- The only way out for the air in a sensor capsule. The capsule is pumped through it while baking at about 250 °C. The passage must then be closed for good, still under vacuum, and the pump taken away.
- Measure heights from the top of the capsule's lid.
- Lid: nickel alloy, with a socket 5.05 mm across and 2.4 mm deep over a 3.4 mm hole. The joint there must be vacuum tight and must not be strained by the closing.
- Circuit board: fitted after closing, from 10 to 11.6 mm up. It has a 9 mm hole round this part's axis, and must pass over the closed end.
- Oven cover: its underside is 20.7 mm up.
- Load: one atmosphere from outside, for the gauge's life.
- Quantity: 4,000 a year.

A valve would be bulky and might leak, so the passage closes by crushing itself. Oxygen-free copper is soft enough to weld to itself cold when pinched hard, and it brazes cleanly into the lid.

- **Stock:** 5 mm tube with a 0.8 mm wall, sawn to length. It fits the socket with 0.05 mm for braze, and its 3.4 mm bore matches the lid's hole.
- **Straight part:** 14 mm, of which 11.6 mm stands above the lid. The crushing stays that far from the brazed joint, and the tube is still round where it passes the board.
- **Pinch:** over the next 6 mm the tube flattens to 7.4 x 1.8 mm. That alone would not seal: 1.8 mm is more than the two 0.8 mm walls together, so the copper is folded but not squeezed, and does not weld. The last 2 mm therefore thin from 1.8 mm to an edge of 0.1 mm, as hard, rounded jaws leave it when they close until the tail parts. The flat spreads to 8 mm there, and passes the board's 9 mm hole with 0.5 mm each side.
- **Height:** the end stands 19.6 mm above the lid, 1.1 mm below the oven cover.

The model, in FreeCAD:

```python
"""Pump-out tube. It is fitted with a tail for the pump's coupling. Once the reference side is baked and pumped, a pinch welds it shut and parts the tail.
z = 0 is the tube's lower end, in the lid's socket, 2.4 mm below the top of the lid."""

import FreeCAD as App
import Part
from FreeCAD import Vector

PUMP_D = 5
PUMP_WALL = 0.8
PUMP_L = 14
PINCH_L = 6
PINCH = (3.7, 0.9)
EDGE_L = 2
EDGE = (4, 0.05)  # the walls are squeezed together until the tail parts here


def ring(outer, inner, height):
    return Part.makeCylinder(outer / 2, height).cut(Part.makeCylinder(inner / 2, height))


def ellipse(flat, z=PUMP_L + PINCH_L):
    center = Vector(0, 0, z)
    return Part.Wire(Part.Ellipse(center, *flat).toShape())


def transition(r, flat):
    circle = Part.Wire(Part.makeCircle(r, Vector(0, 0, PUMP_L)))
    return Part.makeLoft([circle, ellipse(flat)], True)


tube = ring(PUMP_D, PUMP_D - 2 * PUMP_WALL, PUMP_L)
tube = tube.fuse(transition(PUMP_D / 2, PINCH))
tube = tube.cut(transition(PUMP_D / 2 - PUMP_WALL, (2.6, 0.1)))
tube = tube.fuse(Part.makeLoft([ellipse(PINCH), ellipse(EDGE, PUMP_L + PINCH_L + EDGE_L)], True))

result = tube.removeSplitter()
Part.show(result)
```
